- This piece closes half of the front end of a drone's electronics bay against spray. It carries no load.
- Datum: bulkhead's rear face on the centre line, x forward, y to the side, in mm.
- Floor and roof: flat plates 44.45 apart.
- One end meets the flank of a 44.45 square arm tube. The tube's axis passes through (164.7, 264.1) at 52° to x; the wall lands 118 back from that point, on the forward flank.
- The other end meets its opposite half at y = 0.
- Outside, keep clear of a 12.7 square post centred on (169.7, 36).
- Inside, keep clear of a board corner at (150, 75), an aerial nut 11.6 across at (123, 130) and a switch nut 16.2 across at (140, 90).
- The bay is symmetrical, and one shape should serve both sides.
- Sun, rain and detergent; sealant is available. 480 a year.

With no load to carry, the wall only has to follow a crooked path between fixed things and hold sealant. I print it in ASA, which stands sunlight, solid and standing on its edge. At 480 a year that avoids a mould.

The strip is 2.4 mm thick. It leaves the arm tube square to its flank, turns past the aerial and switch, and runs across at x = 162.1. Its outer face is then at 163.3, just behind the post's face at 163.34, which leaves the board the most room. The bends have a 4.8 mm radius on the centre line.

The height is 44.25 mm, 0.2 less than the gap between the plates. The end stands 0.2 off the tube, and 0.1 short of the centre line. Sealant fills all these gaps, so the height and the ends need no close tolerance. The section is the same from top to bottom, so the piece turned upside down is the other half.

The part in CadQuery (millimetres):

```python
"""Front end wall."""

from math import cos, radians, sin
import cadquery as cq

MOTOR_X, MOTOR_Y = 435, 610
SWEEP, REACH = 52, 439
BAY_WALL, BAY_WALL_PLAY = 2.4, 0.2
ROOT_X, WALL_REACH = -118, 16
CORNERS = [(158, 100), (162.1, 80), (162.1, 0.1)]
ROOT = 44.45


def polar(radius, angle, centre=(0, 0)):
    return centre[0] + radius * cos(radians(angle)), centre[1] + radius * sin(radians(angle))


def hinge_place():
    """The arm's axis at its hinge pin, in the pod's frame."""
    return cq.Location((*polar(-REACH, SWEEP, (MOTOR_X, MOTOR_Y)), 0), (0, 0, SWEEP))


def make_wall():
    """Half of a bay's wall, which serves the other side upside down. It is bedded in sealant all round."""
    start = [
        (hinge_place() * cq.Location((ROOT_X, -(ROOT / 2 + out), 0))).toTuple()[0][:2]
        for out in (BAY_WALL_PLAY, WALL_REACH)
    ]
    points = [cq.Vector(x, y, 0) for x, y in (*start, *CORNERS)]
    runs = [(b - a).normalized() for a, b in zip(points, points[1:])]

    # The wall bends to the right all the way, so its right face is the inner one
    inner, outer = [], []
    for point, before, after in zip(points, runs[:1] + runs, runs + runs[-1:]):
        mitre = (before + after).cross(cq.Vector(0, 0, 1)) * (BAY_WALL / 2 / (1 + before.dot(after)))
        inner.append(point + mitre)
        outer.append(point - mitre)

    strip = (
        cq.Workplane("XY")
        .polyline([(p.x, p.y) for p in inner + outer[::-1]])
        .close()
        .extrude((ROOT - BAY_WALL_PLAY) / 2, both=True)
    )
    for corners, radius in (
        (inner[1:-1], 1.5 * BAY_WALL),
        (outer[1:-1], 2.5 * BAY_WALL),
        ([inner[0], outer[0], inner[-1], outer[-1]], 1),
    ):
        uprights = strip.edges("|Z")
        edges = [uprights.edges(cq.selectors.NearestToPointSelector(p.toTuple())).val() for p in corners]
        strip = strip.newObject(edges).fillet(radius)
    return strip


result = make_wall()
```
